Design the rotating axle of a cart's drive wheel; 80 a year. Positions are along the axle from the wheel's middle, negative toward the reducer.

- Wheel hub: -115 to 115, bore 95, key 25 x 14 x 140 in the middle.
- Bearings, bore 90: -185 to -145, which locates the axle, and 147 to 187, which floats in its housing.
- Reducer's hollow shaft, bore 70: -457 to -217, key 20 x 12 x 160 centred at -337.
- Loose sleeves, 105 outside and 90.1 bore: -217 to -185 and 115 to 147.
- A seal for a 105 shaft runs at -138.

An M20 bolt and a washer at each end must clamp everything on that side. The wheel carries up to 65 kN on the move, and 70 kN at rest when a crane lands work on the corner. The reducer gives 3,740 N m at peak, in both directions. It hangs on the axle with its motor, 125 kg together, and a torque arm at -444.5 keeps it from turning, by a pin 420 from the axle's axis.

The load turns round the axle with every revolution, so fatigue rules. I turn it from quenched and tempered 42CrMo4 and grind the seats.

A collar of 105 from -145 to -115 is the one fixed shoulder, and the seal runs on it. From there the steps only get smaller toward both ends: 90 and 70 on the reducer's side, 95 and 90 on the other. Each part therefore slides on from its own end. The wheel seat is 0.09 over size and the journals 0.02, for a press fit.

Both ends stop 2 short of the parts on them, so the washers clamp those and not the axle.

At peak the torque arm's pin pushes with 3,740 / 0.42 = 8.9 kN. With the reducer's and motor's weight, this bends the axle at the inner bearing by 8.9 × 279.5 + 1.23 × 172 = 2,700 N m, and half of that reaches the wheel's middle.

Counting only the round core under the keyways: 65 kN × 332 / 4 and these 1,350 N m make 6,750 N m, which bends a core of 86 with 108 MPa. At the inner end of the reducer's key, 1,770 N m bends a core of 62.5 with 74 MPa, and 3,740 N m twists it with 78 MPa. Smooth, this steel bears about 390 MPa of rotating bending at this size; press fit and keyway leave a third of that, 130 MPa. Of reversed twist it bears about 230 MPa smooth, and the keyway leaves some 130 of that too. The 3,740 N m also twist the wheel's core, with 30 MPa. Bending and twist together use √((108 / 130)² + (30 / 130)²) = 0.86 of the limit at the wheel, and √((74 / 130)² + (78 / 130)²) = 0.83 at the reducer. Both are below 1, so both cores hold.

Left sharp, the steps' inner corners would raise the stress several times over, and cracks would start there. So they have a radius of 2 at -215, and of 1.2 at -145, -115 and 113. These clear the chamfers of the bearing, 2, and of the hub, 1.5; the radius at -215 ends where the reducer's shaft begins.

The step at -215 works hardest. There 8.9 × 229.5 + 1.23 × 122 = 2,190 N m bend a shaft of 70 with 65 MPa, and 3,740 N m twist it with 56 MPa. With a radius of 2 the corner sees about 2.2 times the bending and 1.9 times the twist, 143 and 106 MPa. That uses √((143 / 390)² + (106 / 230)²) = 0.59 of the smooth steel's limit, so the step holds.

The model, in FreeCAD:

```python
"""Drive axle."""

import math
import FreeCAD as App
import Part
from FreeCAD import Vector

HUB_L = 230
SEAT_D, SEAT_PRESS = 95, 0.09
ROLLER_D = 90
ROLLER_W = 40
JOURNAL_D = ROLLER_D + 0.02  # m6
COLLAR_D = 105
SLEEVE_L = 32
LOCATED_AT = -145  # wheel-side face of the inner bearing
OUTER_AT = HUB_L / 2 + SLEEVE_L
HOLLOW_AT = LOCATED_AT - ROLLER_W - SLEEVE_L
HOLLOW_L = 240
HOLLOW_D = 70
STUB_D = HOLLOW_D - 0.03
DRAW = 2  # shaft ends stand back, so that the end washers clamp
AXLE_STEPS = [(STUB_D, HOLLOW_AT - HOLLOW_L + DRAW, HOLLOW_AT + DRAW), (JOURNAL_D, HOLLOW_AT + DRAW, LOCATED_AT), (COLLAR_D, LOCATED_AT, -HUB_L / 2),
              (SEAT_D + SEAT_PRESS, -HUB_L / 2, HUB_L / 2 - DRAW), (JOURNAL_D, HUB_L / 2 - DRAW, OUTER_AT + ROLLER_W - DRAW)]  # diameter, from, to
REDUCER_AT = HOLLOW_AT - HOLLOW_L / 2
WHEEL_KEY, REDUCER_KEY = (25, 14, 140, 9, 5.4), (20, 12, 160, 7.5, 4.9)  # DIN 6885: width, height, length, depth in shaft, in hub
END_TAP = (20, 2.5, 34, 42)  # thread, pitch, depth of thread, of hole
LEAD = 1  # lead-in chamfers
STUB_FILLET, STEP_FILLET = 2, 1.2  # in the steps' inner corners, against fatigue: at the reducer's shaft, and at the other three


def tapped_hole(d, pitch, thread, deep):
    """A blind tapped hole from z = 0 down, with the drill's point."""
    core = (d - pitch) / 2
    point = core / math.tan(math.radians(59))
    return Part.makeCylinder(d / 2, thread, Vector(0, 0, -thread)).multiFuse([
        Part.makeCylinder(core, deep - thread, Vector(0, 0, -deep)),
        Part.makeCone(0, core, point, Vector(0, 0, -deep - point)),
    ])


def slot(length, w, h, floor, middle):
    """A round-ended keyway along z, from its floor outwards along x."""
    half = (length - w) / 2
    a = Vector(floor, -w / 2, middle - half)
    b = Vector(floor, -w / 2, middle + half)
    c = Vector(floor, w / 2, middle + half)
    d = Vector(floor, w / 2, middle - half)
    outline = Part.Wire([
        Part.LineSegment(a, b).toShape(),
        Part.Arc(b, Vector(floor, 0, middle + length / 2), c).toShape(),
        Part.LineSegment(c, d).toShape(),
        Part.Arc(d, Vector(floor, 0, middle - length / 2), a).toShape(),
    ])
    return Part.Face(outline).extrude(Vector(h, 0, 0))


def rims(part, radius):
    """The circular edges of this radius, from the lowest up."""
    edges = [e for e in part.Edges if isinstance(e.Curve, Part.Circle) and abs(e.Curve.Radius - radius) < 0.004]
    return sorted(edges, key=lambda e: e.CenterOfMass.z)


KEYWAYS = [(WHEEL_KEY, SEAT_D / 2 - WHEEL_KEY[3], 0), (REDUCER_KEY, HOLLOW_D / 2 - REDUCER_KEY[3], REDUCER_AT)]  # key, floor from the axis, middle

steps = [Part.makeCylinder(d / 2, high - low, Vector(0, 0, low)) for d, low, high in AXLE_STEPS]
axle = steps[0].multiFuse(steps[1:]).removeSplitter()

journal = rims(axle, JOURNAL_D / 2)
axle = axle.makeChamfer(LEAD, [rims(axle, STUB_D / 2)[0], journal[0], journal[-1], rims(axle, (SEAT_D + SEAT_PRESS) / 2)[-1], *rims(axle, COLLAR_D / 2)])
axle = axle.makeFillet(STUB_FILLET, [rims(axle, STUB_D / 2)[-1]])
axle = axle.makeFillet(STEP_FILLET, [*rims(axle, JOURNAL_D / 2)[1:3], rims(axle, (SEAT_D + SEAT_PRESS) / 2)[0]])

for (w, h, length, _, _), floor, middle in KEYWAYS:
    axle = axle.cut(slot(length, w, h, floor, middle))

hole = tapped_hole(*END_TAP)
axle = axle.cut(hole.translated(Vector(0, 0, AXLE_STEPS[-1][2])))
axle = axle.cut(hole.rotated(Vector(0, 0, 0), Vector(1, 0, 0), 180).translated(Vector(0, 0, AXLE_STEPS[0][1])))

result = axle.removeSplitter()
Part.show(result)
```
